Inside a knee damper, this piston parts the oil above it from a vented spring chamber below. It slides in an aluminium bore of 20 mm. A coil spring, 17 mm outside, pushes it up with 114 to 224 N at 20 degrees C, which keeps the oil at 3.6 to 7.1 bar; at the piston's lowest, with the oil at 100 degrees C, that rises to about 270 N and 8.5 bar. It moves 9.7 mm with each full bend of the knee, and further as the oil warms; at its lowest a fixed rim lies about 11 mm below its oil face. The oil may be anywhere from -20 to 100 degrees C, and the piston must neither leak nor jam. One damper holds one, so 300 a year.

Pressure is low but the piston moves at every step, so I want something light that slides without a guide ring. Acetal does that, and a short round piece is quickly turned from rod.

Heat sets the diameter. From 20 to 100 degrees C acetal grows by about 0.17 mm on 20 mm, so the piston is 19.8 mm and stays free in the hot bore.

An O-ring of 1.5 mm cord closes the gap. Its groove is 17.5 mm at the root, which leaves 1.25 mm to the bore and squeezes the cord by a sixth. The crown is 5 mm thick to hold the groove. Below it a 4 mm skirt with a 17.5 mm bore centres the spring and lengthens the guide. The whole is 9 mm high and clears the rim at its lowest point.

CAD program (build123d, mm):

```python
"""Reservoir piston."""

from build123d import *

POINT = 0.3  # height of a drill's point, in diameters
TANK_D = 20


def groove(r, root_r, middle, width):
    """Four corners of a seal groove, for a profile that runs upward; a negative width for one that runs downward."""
    return [(r, middle - width / 2), (root_r, middle - width / 2), (root_r, middle + width / 2), (r, middle + width / 2)]


FLOAT_R = TANK_D / 2 - 0.1
FLOAT_HEIGHT = 9
FLOAT_CROWN = 5
SPRING_ROOM = 17.5
FLOAT = [(0, -FLOAT_CROWN), (SPRING_ROOM / 2, -FLOAT_CROWN), (SPRING_ROOM / 2, -FLOAT_HEIGHT), (FLOAT_R - 0.4, -FLOAT_HEIGHT), (FLOAT_R, 0.4 - FLOAT_HEIGHT), *groove(FLOAT_R, 8.75, -3, 2), (FLOAT_R, -0.6), (FLOAT_R - 0.4, 0), (0, 0)]


def half_section(profile):
    """A turned piece's half section from (radius, height) corners; a third number reaches that corner by an arc."""
    with BuildSketch(Plane.XZ) as sketch:
        with BuildLine():
            for a, b in zip(profile, profile[1:] + profile[:1]):
                if len(b) == 3:
                    RadiusArc(a[:2], b[:2], b[2])
                else:
                    Line(a[:2], b[:2])
        make_face()
    return sketch.sketch


def hole_shape(holes):
    r, depth = holes.d / 2, holes.depth
    mouth = [(holes.sink / 2, 0), (r, holes.sink / 2 - r)] if holes.sink else [(r, 0)]
    floor = [(0, depth)]
    if holes.kind == "drill" and not holes.through:
        floor = [(0, depth + POINT * holes.d)]
    if holes.kind == "tap" and not holes.through:
        core = holes.d - holes.pitch
        floor = [(core / 2, depth), (core / 2, holes.pilot_depth), (0, holes.pilot_depth + (0 if holes.fine else POINT * core))]
    with BuildPart() as part:
        revolve(half_section([(0, 0), *mouth, (r, depth), *floor]), Axis.Z)
    return part.part


def drill(hole_list):
    for holes in hole_list:
        shape = hole_shape(holes)
        with Locations(*[Plane(p, z_dir=holes.along) for p in holes.points]):
            add(shape, mode=Mode.SUBTRACT)


profile = FLOAT
holes = ()

with BuildPart() as part:
    revolve(half_section(profile), Axis.Z)
    drill(holes)

result = part.part
```
